- Purpose: a 34-tooth chainring that also joins a larger and a smaller ring to a bicycle's crank arm.
- Chain: 1/2 x 3/32 inch, 7.3 mm wide.
- Datum: spindle axis; z = 0 is the plane on which the larger ring's tabs rest, positive outboard. Teeth centred at z = -1.1.
- Arm's hub: shoulder 34 mm across at z = -3. Inboard of it is a 31 mm spigot with sixteen teeth; the gaps are 3.2 mm wide with round bottoms at radius 12.5 mm, the first 11.25° from the arm. The spigot's end is rolled over this part, out to radius 16.7 mm.
- Larger ring: on the front, four 5.3 mm rivets at radius 55.5 mm.
- Smaller ring: on the back, four 6.5 mm rivets at radius 29.5 mm. Both sets at 45°, 135°, 225° and 315° from the arm.
- A chain on the smaller ring has its outboard side at z = -5.5 and leans up to 3° closer. It must run free, yet climb onto this ring when pushed.
- Loads: 255 N m at the hub; 3,700 N of chain pull, or 5,200 N through the smaller ring.
- 300,000 a year, outdoors.

Teeth and web are one pressing of 2.28 mm C45 strip, hardened and painted, so no separate carrier is needed. Four windows lighten it and leave spokes at least 23 mm wide, flat where the other rings are riveted.

The hub is dished 3 mm to meet the arm's shoulder, and stays flat to radius 17 mm, enough for the shoulder in front and the rolled end behind. The bore's sixteen lobes have 0.15 mm of play a side for assembly; rolling the spigot takes it up. For the torque alone, each lobe carries 255,000 / 14 / 16 = 1,140 N.

Along each window's outer edge the sheet is pressed 1.2 mm inboard. That leaves 2.0 mm beside a straight chain on the smaller ring. Two opposite pockets have a ramp with a coined notch beside it, where the chain climbs. The teeth are coined to 2.04 mm and bevelled to 0.8 mm at the tips, so links drop on easily.

The model, in FreeCAD:

```python
"""Middle ring. 34 teeth; its web carries the other two rings."""

from math import atan2, cos, degrees, hypot, pi, radians, sin, sqrt, tan
import FreeCAD as App
import Part
from FreeCAD import Vector

SPOKES = (45, 135, 225, 315)
CHAIN_PITCH, ROLLER_D = 12.7, 7.75
SEAT_R, FLANK_ANGLE = 4, 24  # roller seat to ISO 606
SEAT_FLAT, ROOT_RELIEF = 0.6, 0.15  # backlash between a gap's two seats; the relief keeps a working roller on the pitch circle
SHEET = 2.28
TOOTH_COIN, TIP_BEVEL = 7.4, 3  # over these lengths the teeth are coined thinner, and their tips bevelled
TOOTH_THICKNESS, TIP_THICKNESS = 2.04, 0.8
BEND_R = 3.5
RAMP_SLOPE = 37  # all shallow steps have this one slope, and no radii
RING_MARGIN = 5  # the pressed faces run on past the tooth tips
TRIM_HEIGHT = 30  # the trimming outline stands well clear of the sheet on both sides
MIDDLE_TEETH, MIDDLE_TIP_R, MIDDLE_GAP_AT = 34, 71, 90
WINDOW_R, WINDOW_INNER_R, WINDOW_ARC_R, WINDOW_CORNER = 49.5, 26.3, 23.5, 5.5
POCKET_R, POCKET_WIDTH, POCKET_ANGLE = 48, 16, 36
POCKET_DEPTH = 1.2  # the pockets clear a chain that runs from the inner ring to the smallest sprocket
POCKET_RAMP_R, POCKET_RAMP_AT = 53, 104
NOTCH_R, NOTCH_AT, NOTCH_LENGTH, NOTCH_DEPTH = 52, 89, 7, 0.5  # coined in the window's edge beside each ramp
HUB_DISH, HUB_DISH_R = 3, (18.4, 21.8)
OUTER_RIVET_R = 55.5
OUTER_RIVET_D = 5.3
INNER_RIVET_R = 29.5
INNER_RIVET_D = 6.5
SPIGOT_D, SERRATIONS, GROOVE_R, GROOVE_W, SERRATION_ROUND = 31, 16, 14.1, 3.175, 0.3
SERRATION_PLAY = 0.15  # a side, until the spigot is staked
SERRATION_AT = 180 / SERRATIONS  # the first gap's angle from the arm; a spigot tooth then backs each corner of the arm's square spindle hole
SHOULDER = -HUB_DISH
ORIGIN, UP = Vector(0, 0, 0), Vector(0, 0, 1)


def polar(r, angle):
    return r * cos(radians(angle)), r * sin(radians(angle))


def slope(angle):
    return tan(radians(angle))


def turned(shape, angle):
    return shape.rotated(ORIGIN, UP, angle)


def prism(edges):
    """A flat outline, raised to the trimming height."""
    return Part.Face(Part.Wire(edges)).extrude(UP * TRIM_HEIGHT)


def uprights(solid, r_min, r_max):
    """A prism's vertical edges between two radii."""
    return [
        e for e in solid.Edges
        if e.BoundBox.ZLength > 1 and r_min < hypot(e.CenterOfMass.x, e.CenterOfMass.y) < r_max
    ]


def root_radius(teeth):
    return CHAIN_PITCH / sin(pi / teeth) / 2 - ROLLER_D / 2 - ROOT_RELIEF


def toothed_disc(teeth, tip_r, gap_at):
    """A sprocket's outline: a star whose feet are rounded to roller seats and whose points are rounded to the tip circle."""
    root, foot = root_radius(teeth), SEAT_FLAT / 2 + SEAT_R * slope(45 - FLANK_ANGLE / 2)
    flank, half_tooth = radians(FLANK_ANGLE), radians(FLANK_ANGLE - 180 / teeth)
    point = (root - foot / tan(flank)) * sin(flank) / sin(half_tooth)
    foot_r, foot_at = hypot(root, foot), degrees(atan2(foot, root))
    corners = [(foot_r, -foot_at), (foot_r, foot_at), (point, 180 / teeth)]
    star = [Vector(*polar(r, gap_at + k * 360 / teeth + angle)) for k in range(teeth) for r, angle in corners]
    disc = prism(Part.makePolygon(star + star[:1]).Edges)
    disc = disc.makeFillet((point - tip_r) / (1 / sin(half_tooth) - 1), uprights(disc, tip_r, point + 1))
    return disc.makeFillet(SEAT_R, uprights(disc, 0, root + 1))


def dish(profile, tip_r, skin):
    """All that lies behind a dished ring's front (skin = 0) or back (skin = SHEET). The teeth are coined thinner, and their tips bevelled."""
    (r0, z0), (r1, z1) = profile
    edge = tip_r + RING_MARGIN
    start, inward = tip_r - TOOTH_COIN, 1 if skin else -1
    thinning = (SHEET - TOOTH_THICKNESS) / 2
    past_tip = thinning + (TOOTH_THICKNESS - TIP_THICKNESS) / 2 * (TIP_BEVEL + 0.3) / TIP_BEVEL
    depths = [(start, 0), (start + 0.5, thinning), (tip_r - TIP_BEVEL, thinning), (tip_r + 0.3, past_tip), (edge, past_tip)]
    coin = [Vector(r, 0, z1 - skin + inward * depth) for r, depth in depths]

    bend = atan2(z1 - z0, r1 - r0)
    run = BEND_R * tan(bend / 2)  # from a bend's corner to the ends of its arc
    dr, dz = run * cos(bend), run * sin(bend)
    skin_r, skin_z = skin * sin(bend), -skin * cos(bend)
    halfway = Vector(sin(bend / 2), 0, -cos(bend / 2))  # from the lower bend's centre to the middle of its arc

    lower = [
        Vector(r0 - run, 0, z0 - skin),
        Vector(r0 - run, 0, z0 + BEND_R) + halfway * (BEND_R + skin),
        Vector(r0 + dr + skin_r, 0, z0 + dz + skin_z),
    ]
    upper = [
        Vector(r1 - dr + skin_r, 0, z1 - dz + skin_z),
        Vector(r1 + run, 0, z1 - BEND_R) - halfway * (BEND_R - skin),
        Vector(r1 + run, 0, z1 - skin),
    ]
    base = Vector(0, 0, -25)
    section = Part.Wire(
        Part.makePolygon([base, Vector(0, 0, z0 - skin), lower[0]]).Edges
        + [
            Part.Arc(*lower).toShape(),
            Part.makeLine(lower[2], upper[0]),
            Part.Arc(*upper).toShape(),
        ]
        + Part.makePolygon([upper[2]] + coin + [Vector(edge, 0, -25), base]).Edges
    )
    # the seam of the turned faces lies in a gap, so that it splits no tooth
    return turned(Part.Face(section).revolve(ORIGIN, UP, 360), MIDDLE_GAP_AT)


def pressed(form, outline):
    """The sheet between a form's front and back, trimmed to an outline."""
    sheet = form(0).cut(form(SHEET))
    return sheet.common(outline.translated(Vector(0, 0, -TRIM_HEIGHT / 2))).removeSplitter()


def middle_form(skin):
    """The middle ring's pressed face: a dished hub, and a pocket round each window; two pockets have a shift ramp and a notch."""
    creep = skin * slope(RAMP_SLOPE / 2)  # the back's edges lie this much further uphill
    floor, top = -POCKET_DEPTH - skin, -skin
    floor_half = POCKET_WIDTH / 2 + creep
    ramp_run = POCKET_DEPTH / slope(RAMP_SLOPE)
    top_half = floor_half + ramp_run
    section = Part.makePolygon([
        Vector(POCKET_R - floor_half, 0, floor),
        Vector(POCKET_R + floor_half, 0, floor),
        Vector(POCKET_R + top_half, 0, top),
        Vector(POCKET_R - top_half, 0, top),
        Vector(POCKET_R - floor_half, 0, floor),
    ])
    channel = turned(Part.Face(section).revolve(ORIGIN, UP, POCKET_ANGLE), -POCKET_ANGLE / 2)
    # each end of a pocket is half a cone
    end = Part.makeCone(floor_half, top_half, POCKET_DEPTH, Vector(POCKET_R, 0, floor), UP, 180)
    pocket = channel.multiFuse([
        turned(end, POCKET_ANGLE / 2),
        turned(end.rotated(Vector(POCKET_R, 0, 0), UP, 180), -POCKET_ANGLE / 2),
    ]).removeSplitter()
    form = dish([(HUB_DISH_R[0], SHOULDER), (HUB_DISH_R[1], 0)], MIDDLE_TIP_R, skin)
    form = form.cut([turned(pocket, angle) for angle in (0, 90, 180, 270)])

    ramp_r = POCKET_RAMP_R + creep
    section = Part.makePolygon([
        Vector(ramp_r, -22, floor),
        Vector(ramp_r + 8, -22, floor),
        Vector(ramp_r + 8 - ramp_run, -22, top),
        Vector(ramp_r + ramp_run, -22, top),
        Vector(ramp_r, -22, floor),
    ])
    ramp = Part.Face(section).extrude(Vector(0, 44, 0))
    form = form.multiFuse([turned(ramp, angle) for angle in (POCKET_RAMP_AT, POCKET_RAMP_AT + 180)])

    if not skin:
        section = Part.makePolygon([
            Vector(NOTCH_R, 0, -POCKET_DEPTH),
            Vector(NOTCH_R, NOTCH_DEPTH, -POCKET_DEPTH - NOTCH_DEPTH),
            Vector(NOTCH_R, NOTCH_LENGTH, -POCKET_DEPTH),
            Vector(NOTCH_R, 0, -POCKET_DEPTH),
        ])
        notch = Part.Face(section).extrude(Vector(WINDOW_R - NOTCH_R - 2, 0, 0))
        form = form.cut([turned(notch, angle) for angle in (NOTCH_AT, NOTCH_AT + 180)])
    return form


def serration(spread, swell):
    """The spigot's outline. Staking spreads it outward and swells its teeth by so much a side."""
    width = GROOVE_W - 2 * swell
    crest_r = SPIGOT_D / 2 + spread
    groove_r = GROOVE_R + spread - swell
    inner = [Vector(groove_r, -width / 2), Vector(groove_r - width / 2, 0), Vector(groove_r, width / 2)]
    sides = [inner[2], Vector(groove_r + 3, width / 2), Vector(groove_r + 3, -width / 2), inner[0]]
    groove = prism([Part.Arc(*inner).toShape()] + Part.makePolygon(sides).Edges)
    # the cylinder's seam lies in the first groove
    spigot = turned(Part.makeCylinder(crest_r, TRIM_HEIGHT), SERRATION_AT)
    spigot = spigot.cut([turned(groove, SERRATION_AT + k * 360 / SERRATIONS) for k in range(SERRATIONS)])
    return spigot.makeFillet(SERRATION_ROUND, uprights(spigot, crest_r - 0.1, crest_r + 0.1))


def middle_openings():
    """Four windows between the spokes, and the serrated bore."""
    arc_centre = Vector(0, WINDOW_INNER_R + WINDOW_ARC_R)
    # a corner's centre lies WINDOW_CORNER inside both arcs
    outer_r, inner_r = WINDOW_R - WINDOW_CORNER, WINDOW_ARC_R - WINDOW_CORNER
    y = (outer_r**2 - inner_r**2 + arc_centre.y**2) / (2 * arc_centre.y)
    corner = Vector(sqrt(outer_r**2 - y**2), y)
    to_outer = corner * (1 / outer_r)
    to_inner = (corner - arc_centre) * (1 / inner_r)
    between = (to_outer + to_inner).normalize()
    right = [corner + direction * WINDOW_CORNER for direction in (to_outer, between, to_inner)]
    left = [Vector(-p.x, p.y) for p in right]
    window = prism([
        Part.Arc(left[0], Vector(0, WINDOW_R), right[0]).toShape(),
        Part.Arc(*right).toShape(),
        Part.Arc(right[2], Vector(0, WINDOW_INNER_R), left[2]).toShape(),
        Part.Arc(left[2], left[1], left[0]).toShape(),
    ])
    return [serration(SERRATION_PLAY, SERRATION_PLAY)] + [turned(window, angle) for angle in (0, 90, 180, 270)]


outline = toothed_disc(MIDDLE_TEETH, MIDDLE_TIP_R, MIDDLE_GAP_AT).cut(middle_openings())
for radius, d in ((OUTER_RIVET_R, OUTER_RIVET_D), (INNER_RIVET_R, INNER_RIVET_D)):
    rivets = [Part.makeCylinder(d / 2, TRIM_HEIGHT, Vector(*polar(radius, angle))) for angle in SPOKES]
    outline = outline.cut(rivets)

result = pressed(middle_form, outline)
Part.show(result)
```
